Splashes and grease must not pass the joint between a robot's base and the steel plate that closes its underside. The plate is Ø148, with six Ø4.5 holes on Ø136, the first at 30°, and it lies in a Ø150 recess. The base's opening inside that is Ø122. M4 screws through the holes draw the joint to a gap of about 0.7 mm. Nothing moves, but the plate comes off for service and the seal should survive that. We need 1,000 seals a year.

A flat ring of NBR resists grease and water and can be refitted. It is cut from sheet on a steel-rule die in one stroke, holes included.

The sheet is 0.8 mm thick. In a 0.7 mm gap it is squeezed by 0.1 / 0.8 = 12%, which suits solid rubber; it can't shrink in volume as foam does.

The outside is Ø148, like the plate, so it drops into the recess with 1 mm all round. The opening is Ø123, just larger than the base's, so no edge hangs inside. That leaves a band 12.5 mm wide. Round the Ø4.5 screw holes there is 3.75 mm of rubber on the outside and 4.25 mm on the inside, so the seal is unbroken past each screw.

The part in CadQuery (millimetres):

```python
"""Bottom gasket."""

import cadquery as cq

FLAT_RUBBER = 0.8
BOTTOM_PLATE_D = 148

opening = 123

seal = (
    cq.Workplane("XY")
    .circle(BOTTOM_PLATE_D / 2)
    .circle(opening / 2)
    .polarArray(136 / 2, 30, 360, 6)
    .circle(4.5 / 2)
    .extrude(FLAT_RUBBER)
)

result = seal
```
